The hollow rotor shaft for two sizes of robot joint, A and B. Datum: the front bearing's motor-side face, z = 0, with z toward the brake.

- Front bearing 25 × 37 × 7, z = −7 to 0; a Ø25 lip seal just before it, to z = −12.5.
- Wave generator, bore 24 H7, pressed on from the nose up to z = −28. It starts at −39 (A) or −35.5 (B).
- Ø24 lip seal at the nose: −44 to −40 (A), −40.5 to −36.5 (B). A wall follows at −45.2.
- Magnet rotor, bore 28, bonded on from z = 7, up to 20 long.
- Rear bearing, bore 25, z = 31 to 38.
- Brake hub, bore 24, pressed on from z = 38; another bearing sits in it from z = 50.6.
- A Ø17 tube turns slowly inside.
- 2.7 Nm peak, 3,030 rpm.
- 4,500 a year.

One shaft for both joints means one set-up and one stock item. The wave generators start at different places, so the nose track for the seal runs up to z = −36.5, far enough for B. The pressed seat behind it is 7.5 mm long in both.

The track is Ø23.96 and the seat Ø24.04. The generator slips over the nose unharmed and grips only at the end of its travel.

Seal lips, press fits and bearing journals call for steel, so I turn it from 42CrMo4. Turning alone won't do for the lips, which rub at up to 4 m/s: it leaves a fine spiral that can pump grease out, and the steel as supplied, quenched and tempered, has only about 30 HRC. The shaft must be hardened to at least 45 HRC. That warps it by hundredths, too much for the press fits, so both seal tracks, the journals and the seats of generator, magnets and brake hub must then be plunge-ground to size. The Ø19.5 bore leaves 1.25 mm round the inner tube and a wall of at least 2.2 mm. At 2.7 Nm the shear there is 2,700 × 12 / 18,400 = 1.8 MPa, so the bore could be this large without concern.

Diameters step up from both ends to a Ø30.5 collar that stops the magnets, and every piece slides on from its own side. The journals are Ø25.006, a light press. The rear end stops 0.5 mm short of the bearing in the hub.

The part in FreeCAD (millimetres):

```python
"""Large rotor shaft, for joints A (Large) and B (Medium). The brief's datum, the front bearing's motor-side face, is at z = -16 here; z runs toward the brake in both."""

import FreeCAD as App
import Part
from FreeCAD import Vector

SLIP = 0.02
PRESS = 0.015
LIGHT_PRESS = 0.003
LEAD_IN = 0.4
SEAT_LIP = 1.5
AIR = 0.6
RING_PILOT = 1.5

# J1 and J2: strain wave gear of size 25.
gear_face, gear_back, cam_top = -56, -20, -44
plate = 4
stack_foot, back = -9, 25.5
bearing, shaft_bore, shaft_nose, magnet_seat_r = (25, 37, 7), 19.5, -60.5, 14
cam_press = 0.02  # on the radius, in the wave generator's H7 bore
spring_room = 2
tube_bearing = (17, 26, 5)
brake_height = 15

# J3: strain wave gear of size 20. Shaft, encoders and drive board are those of the large joint.
medium_gear_face = -52.5

plate_top = gear_back + plate
hub_foot = back - SEAT_LIP - spring_room
rear_bearing = hub_foot - bearing[2]
journal_r, shaft_r = bearing[0] / 2, bearing[0] / 2 - 0.5
brake_top = back + brake_height
hub_top = brake_top + AIR
tube_seat = hub_top - RING_PILOT - tube_bearing[2]


def section(*points):
    """A closed outline through (r, z). A third number chamfers the corner."""
    corners = [Vector(p[0], 0, p[1]) for p in points]
    outline = []
    for i, p in enumerate(points):
        corner = corners[i]
        if len(p) == 3:
            for neighbour in (corners[i - 1], corners[(i + 1) % len(corners)]):
                outline.append(corner + (neighbour - corner).normalize() * p[2])
        else:
            outline.append(corner)
    return Part.Face(Part.makePolygon(outline + outline[:1]))


def rotor_shaft_section():
    """From its nose: a seal's track that the wave generator slips over, its seat, seal and front bearing, magnets, rear bearing, brake hub."""
    bore, end, seat, front, journal, step = shaft_bore / 2, tube_seat - 0.5, magnet_seat_r, plate_top, journal_r + LIGHT_PRESS, hub_foot - 0.5
    track, cam = shaft_r - SLIP, shaft_r + cam_press
    track_end = max(gear_face, medium_gear_face)  # it takes the seal of every joint that shares the shaft
    return section((bore, shaft_nose, 0.3), (track, shaft_nose, 0.5), (track, track_end), (cam, track_end + 1), (cam, cam_top), (journal, cam_top, 0.25), (journal, front), (seat, front),
                   (seat, stack_foot - 2), (seat + 1.25, stack_foot - 2), (seat + 1.25, stack_foot), (seat - SLIP, stack_foot), (seat - SLIP, rear_bearing, 0.3),
                   (journal, rear_bearing), (journal, step, 0.2), (shaft_r + PRESS, step), (shaft_r + PRESS, end, LEAD_IN), (bore, end, 0.3))


result = rotor_shaft_section().revolve(Vector(0, 0, 0), Vector(0, 0, 1), 360)
Part.show(result)
```
